Used cutting water leaves a wafer saw through the floor of its pan. Design the outlet that joins the pan to the drain hose.

Measure downward from the floor's upper face. The pan is 2 mm stainless sheet with a 38.2 mm hole. Between 2 and 6 mm the outlet passes a 46 mm wide slot in the cover that carries the pan. The rubber hose has a 38 mm bore. Its end lies at 7 mm, it runs straight down to 25 mm, and there it bends to the rear. A clip tightens it on the outlet.

The flow is 2 L/min of water with silicon dust and small chips, without pressure. The pan's floor is level, so nothing at the outlet may hold water back. It is rinsed every day. Quantity: 80 a year.

A short piece of 304 tube does this job: 38 mm outside, 35 mm bore, 24 mm long. It is sawn to length, welded into the pan's hole and passivated with the pan.

The outside fits both the 38.2 mm hole and the hose's 38 mm bore, so it needs no turned step. The upper end is flush with the floor. A rim standing up there would keep a layer of slurry in the level pan.

The length comes from the hose. It starts 7 mm down, so 24 − 7 = 17 mm of tube is inside it for the clip to press on. The tube ends 1 mm before the bend, where a longer one would push into the hose's wall.

The bore is ample: 2 L/min is 33,300 mm³/s, and through 962 mm² that is only 35 mm/s. The size leaves room for chips to pass.

The model, in FreeCAD:

```python
"""Drain spigot. Z runs up from its lower end; the upper face of the pan's floor is at z = 24."""

import FreeCAD as App
import Part
from FreeCAD import Vector

DRAIN_D = 38

bore = DRAIN_D - 3
outside = DRAIN_D
length = 24

ring = Part.makeCylinder(outside / 2, length).cut(Part.makeCylinder(bore / 2, length))

result = ring
Part.show(result)
```
